The hydraulic oil tank stands on its two end plates, which are 4 mm thick and run down to the vehicle's floor, where each is folded outward into a bolted foot. By themselves they would buckle, so each of their four lower strips, 78 mm wide, needs a stiffener behind it.

From the floor up, the tank's bottom is at 386 mm. The fold takes the first 8 mm. On one side the foot of a second tank, with its screw heads, lies under your piece and reaches 9.3 mm. That tank's wall also leaves only 34 mm of depth behind the end plate.

Full, the oil tank weighs about 125 kg, and hard braking counts as 3 g along the vehicle. 160 a year.

Braking pushes with 125 × 3 × 9.81 = 3.7 kN, or 0.92 kN a leg. I take the foot as a hinge and ignore the end plate's help. The moment at the tank is then 0.92 × 386 = 355 N m.

A square tube of 30 × 30 × 3 mm bears that with about 152 MPa, against 235 MPa yield, and the plate welded to it lowers the real figure. It also fits the 34 mm depth with 4 mm to spare.

It is S235 like the tank, so the welds are simple. The tube is sawn square to 372 mm and welded to the end plate and the tank's bottom. It stops 14 mm above the floor, clear of the fold and 4.7 mm above the neighbour's screw heads.

CAD program (FreeCAD, mm):

```python
"""Oil tank leg. A square tube welded behind each lower strip of the end plates and under the tank's bottom: 3 g of braking bends it with 152 MPa if the plate gives no help.
z = 0 is the tube's lower end, 14 mm above the vehicle's floor."""

import FreeCAD as App
import Part
from FreeCAD import Vector

FLOOR_Z = 336
OIL_TANK = (-378, 378, 130, 620, 722, 995)  # x, y and z from and to; z counts from the ground, as FLOOR_Z does
LEG = 30
LEG_WALL = 3
LEG_FOOT = FLOOR_Z + 14


def rounded_bar(width, radius, length):
    bar = Part.makeBox(width, width, length, Vector(-width / 2, -width / 2, 0))
    return bar.makeFillet(radius, [e for e in bar.Edges if e.BoundBox.ZLength > length / 2])


length = OIL_TANK[4] - LEG_FOOT
leg = rounded_bar(LEG, 2 * LEG_WALL, length).cut(rounded_bar(LEG - 2 * LEG_WALL, LEG_WALL, length))

result = leg
Part.show(result)
```
